This beam serves as rail, lever and throwing arm in a push-together catapult robot for schools, eight to a robot and 160,000 a year. It must offer eleven 3.6 mm holes in line at 6 mm pitch through a thickness of 6 mm, with its sides and ends 4 mm from the nearest hole centre and the middle hole opened to 5 mm for a 4.8 mm turning journal; its edges and ends must also push by hand into 3.6 mm holes at the same pitch in 6 mm plates, which another piece may enter from the far side. The hardest-worked beam takes 1.05 N m of bending at its middle hole when a child presses the arm down, and each is built in and pulled out some forty times indoors.

I mould it in ABS, which is tough enough for repeated pushing. The mould parts at half the thickness, so holes, sunk faces and studs all draw without slides.

The studs are 3.2 mm squares, rounded to 3.69 mm over the corners. Four corners bite into a 3.6 mm hole by 0.09 mm, which a child's hand can manage. They are 2.9 mm long, so two can meet in a 6 mm plate. One long edge has six, at the odd holes, and the other five, at the even ones, so that neighbours interleave; each end has one.

Between a 0.7 mm rim and 1 mm rings round the holes, both faces sink by 0.8 mm, leaving 4.4 mm. Counting only that thickness, the section at the 5 mm hole is 4.4 × (8³ − 5³) / 48 = 35 mm³, and 1.05 N m gives 30 MPa. That is about two thirds of what ABS bears before it yields.

CAD program (CadQuery, mm):

```python
"""Block 111."""

import math
import cadquery as cq

PITCH, THICK, EDGE = 6, 6, 4  # EDGE: from the last hole to the block's side
HOLE, SHAFT_HOLE = 3.6, 5
RING_WALL, RIM, RECESS = 1, 0.7, 0.8
CRUSH = 0.09
STUD_D, STUD_FLATS, STUD_L, LEAD_IN = HOLE + CRUSH, 3.2, 2.9, 0.3
DIMPLE, DIMPLE_FLOOR = 1.4, 0.9
DRAFT = 0.6


def half(holes):
    """Half the length of a block with so many holes in a row."""
    return (holes - 1) * PITCH / 2 + EDGE


def row(holes):
    return [(i - (holes - 1) / 2) * PITCH for i in range(holes)]


def stud_section():
    """A rounded square, whose corners bed into a hole as crush ribs."""
    radius = (STUD_FLATS * math.sqrt(2) - STUD_D) / (2 * math.sqrt(2) - 2)
    return cq.Sketch().rect(STUD_FLATS, STUD_FLATS).vertices().fillet(radius).reset()


def stud():
    """A stud along +x with its lead-in; its root reaches into the drafted wall."""
    dimples = (
        cq.Workplane("XY")
        .pushPoints([(0.5 + DIMPLE / 2, 0, side * (DIMPLE_FLOOR + 1)) for side in (1, -1)])
        .box(DIMPLE, DIMPLE, 2)
    )
    return (
        cq.Workplane("YZ", origin=(-0.2, 0, 0))
        .placeSketch(stud_section())
        .extrude(STUD_L + 0.2)
        .faces(">X")
        .edges()
        .chamfer(LEAD_IN)
        .cut(dimples)
    )


def outward(x, y, angle):
    """Where a stud leaves a block's edge, pointing at that angle."""
    return cq.Location((x, y, 0), (0, 0, 1), angle)


def perforated(x, y, holes, shaft_holes, studs, thick=THICK):
    """A kit block: a plate parted at half its thickness, with ringed holes, sunk faces and studs on its edges."""
    plain_holes = [at for at in holes if at not in shaft_holes]
    floor = cq.Workplane("XY", origin=(0, 0, thick / 2 - RECESS))
    field = (
        floor.rect(2 * (x - RIM), 2 * (y - RIM)).extrude(RECESS)
        .cut(floor.pushPoints(plain_holes).circle(HOLE / 2 + RING_WALL).extrude(RECESS))
        .cut(floor.pushPoints(shaft_holes).circle(SHAFT_HOLE / 2 + RING_WALL).extrude(RECESS))
    )
    drilling = (
        cq.Workplane("XY")
        .pushPoints(plain_holes)
        .circle(HOLE / 2)
        .pushPoints(shaft_holes)
        .circle(SHAFT_HOLE / 2)
        .extrude(thick, both=True)
    )
    block = (
        cq.Workplane("XY")
        .rect(2 * x, 2 * y)
        .extrude(thick / 2, taper=DRAFT)
        .cut(field)
        .mirror("XY", union=True)
        .cut(drilling)
    )
    peg = stud().val()
    for place in studs:
        block = block.union(cq.Workplane(obj=peg.moved(place)))
    return block


across = 1
along = 11
shaft_holes = [(0, 0)]

xs, ys, x, y = row(along), row(across), half(along), half(across)
studs = [outward(a, y, 90) for a in xs[::2]] + [outward(a, -y, -90) for a in xs[1::2]]
studs += [outward(x, b, 0) for b in ys[::2]] + [outward(-x, b, 180) for b in ys[1::2] or ys]

result = perforated(x, y, [(a, b) for a in xs for b in ys], shaft_holes, studs)
```
